- Joins a vacuum chamber's level body to the pump flange below it, and carries the chamber.
- Datum: the floor of the flange's socket. The socket is 102.0 mm in diameter and 3 mm deep; the flange's bore is 95.2 mm. Behind its bonded steel face the flange is 6061-T6 aluminium, and the socket lies in that.
- The body's axis crosses this part's axis at right angles, 167.1 mm from the datum. The body is aluminium, with a 146.0 mm bore and a 3.2 mm wall.
- The body's opening is 102.0 mm in diameter. Two ledges remain on its flanks, 56 mm from the body's axis, round a 98.4 mm hole.
- Both ends are welded by hand on the vacuum side, 2 mm deep at the flange. No edge may stand into the body's bore.
- Clear way for gas: at least 80 mm.
- Bending 45 N m; 1 bar outside; bake at 150 °C.
- Yearly need: 40.

Drawn 6061-T6 tube, 101.6 × 3.2 mm, fits both seats with 0.4 mm of play and matches the body's wall for welding. Its 95.2 mm bore continues the flange's. Bending is light: 45 N m / 23,600 mm³ gives about 2 MPa in the plain tube.

The blank is sawn and faced at both ends to 111.1 mm, the distance from socket floor to ledges. A saddle of 146 mm diameter is then milled across the inner end, so that it lies flush with the body's bore. The cut misses the two flanks, where the faced end survives as flat tips. These stand on the ledges and set the length, so the saddle itself need not locate anything. Between them the tube is 94.1 mm long at its shortest.

At the flange's end, an inner bevel 2 mm deep and 2.5 mm long makes this part's half of the weld's vee. Chamfers of 0.2 mm help both ends into their seats.

The model, in OpenSCAD:

```openscad
// CF100 tube, drawn upside down: the flange's end is on z = 0, the datum, and the body lies below it. The saddle is flush with the body's bore; its two flat tips stand on the ledges.

$fn = 360;
eps = 0.01;

WALL = 3.2;  // all tubes: 1/8 in, drawn seamless, the outside within 0.25; the body would buckle at about 15 bar
LIP_CHAMFER = 0.2;  // where each end of the tube enters its seat
THROAT = 2;  // depth of each seal weld
VEE_WIDTH = 5;  // width of its groove at a flange

// CF160, the body
body_tube = 152.4;

// CF100
thick = 19.9;
tube = 101.6;
socket = 3;  // depth of the tube's seat, in the aluminium only
reach = 184;  // from the middle of the chamber to the face
foot = 56;  // from the middle of the chamber to the ledges under the tube

function bore(tube) = tube - 2 * WALL;

seat = reach - thick + socket;  // from the middle of the chamber to the tube's square end

// Half section of the tube, with its half of the vee that its end at z = 0 and its flange form together.
module wall_section() {
    r = bore(tube) / 2;
    outside = tube / 2;
    end = foot - seat;
    polygon([
        [r, end],
        [outside - LIP_CHAMFER, end],
        [outside, end + LIP_CHAMFER],
        [outside, -LIP_CHAMFER],
        [outside - LIP_CHAMFER, 0],
        [r + THROAT, 0],
        [r, -VEE_WIDTH / 2]
    ]);
}

difference() {
    rotate_extrude() wall_section();

    // saddle, along y
    translate([0, 0, -seat])
        rotate([90, 0, 0])
            cylinder(h = 2 * tube, d = bore(body_tube), center = true);
}
```
